Each wheel of this kind, 200 mm across, has two rows of free rollers, and this disc is the middle layer of one row: it locates 18 rollers round the rim and passes their load to the hub, between two thin cover discs. About the wheel's axis, the hub is 34 mm across with six M4 screws on a 46 mm circle; the rollers are 19 mm across and 21 long on bushes of 21.6, and turn on pins 3 mm thick and 28 long that lie along the rim at 90.5 mm radius. A kerb can strike a single roller with 3 kN, the wheel runs wet and dirty, and 40 discs are needed a year.

The pins need a seat that shuts them in without drilling along the rim. I make the disc as thick as a pin, 3 mm, and cut a notch for each pin end. The cover discs then close the notches from both sides. That turns a difficult bore into a flat laser cut in 5052 sheet.

Each roller slot is 22.2 mm wide, which leaves its bush 0.6 mm of end play. The notches reach 3 mm further on each side. A 3 kN blow puts 1.5 kN on each pin end, over a seat of about 2.9 x 3 mm. That is 172 MPa nominal in the sheet behind the seat, a little under its yield of about 190. But the seat is flat and the pin is round, so they touch along a line only, and there the sheet does yield. Held between the cover discs, it bears roughly twice its yield under a dent, 380 MPa. The pin therefore beds in until it touches over a width of 1500 / (2.9 x 380) = 1.4 mm, which is about 0.2 mm deep. The dent alone would leave the roller some 0.2 mm lower and its pin looser, but still shut in.

The pin itself does not stay straight. A kerb's edge crosses the roller at one spot, and even if the rubber spreads the blow over 14 mm of the bush, the pin's middle sees 1500 x (12.55 - 3.5) = 13.6 N m. The hardened pin bears about 6 N m before it folds and the brass bush about 5, so a full blow bends them and brings the roller down on the slot's floor, where it drags. As drawn, the disc therefore misses the 3 kN. It must become 5 mm thick, with notches for 5 mm pins, and bushes, rivets and hub flange to suit: such a pin sees about 1100 MPa, which a hardened one stands.

The slot's floor lies at 80 mm radius, 1 mm behind the roller, and catches it if its pin bends. The teeth end at 97 mm, so the rubber meets the ground first. Each tooth has a rivet hole to bind the three layers, and six 38 mm windows save weight.

The part in CadQuery (millimetres):

```python
"""Omni core. The roller pins lie in its notches, shut in by the skins."""

import math
import cadquery as cq

CLEAR = {2: 2.4, 3: 3.4, 4: 4.5, 5: 5.5, 6: 6.6}
RIVET_HOLE = {2.5: 2.6, 3: 3.1, 4: 4.2}
WHEEL_D = 200
ROLLERS = 18
ROLLER_D = 19
ROLLER_R = (WHEEL_D - ROLLER_D) / 2
PIN_D = 3
PIN_L = 28
TOOTH_R, ROLLER_SLOT_W, ROLLER_SLOT_R, TOOTH_RIVET_R = 97, 22.2, 80, 85.5
CORE_T = 3
CORE_WINDOW_D = 38
CORE_WINDOW_R = 54
HUB_D = 34
HUB_SCREW_R = 23


def polar(radius, angle):
    return radius * math.cos(math.radians(angle)), radius * math.sin(math.radians(angle))


def ring_of(radius, count, first=0):
    return [polar(radius, first + 360 * k / count) for k in range(count)]


TOOTH_RIVETS = ring_of(TOOTH_RIVET_R, ROLLERS, 180 / ROLLERS)
HUB_SCREWS = ring_of(HUB_SCREW_R, 6)

disc = (
    cq.Workplane("XY")
    .circle(TOOTH_R)
    .circle((HUB_D + 0.2) / 2)
    .pushPoints(HUB_SCREWS)
    .circle(CLEAR[4] / 2)
    .pushPoints(TOOTH_RIVETS)
    .circle(RIVET_HOLE[2.5] / 2)
    .pushPoints(ring_of(CORE_WINDOW_R, 6, 30))
    .circle(CORE_WINDOW_D / 2)
    .extrude(CORE_T)
)

roller_slots = (
    cq.Workplane("XY")
    .polarArray(ROLLER_SLOT_R + ROLLER_D, 0, 360, ROLLERS)
    .rect(2 * ROLLER_D, ROLLER_SLOT_W)
    .extrude(CORE_T)
    .edges("|Z")
    .fillet(1)
)

pin_notches = (
    cq.Workplane("XY")
    .polarArray(ROLLER_R, 0, 360, ROLLERS)
    .rect(PIN_D + 0.1, PIN_L + 0.2)
    .extrude(CORE_T)
)

result = disc.cut(roller_slots).cut(pin_notches)
```
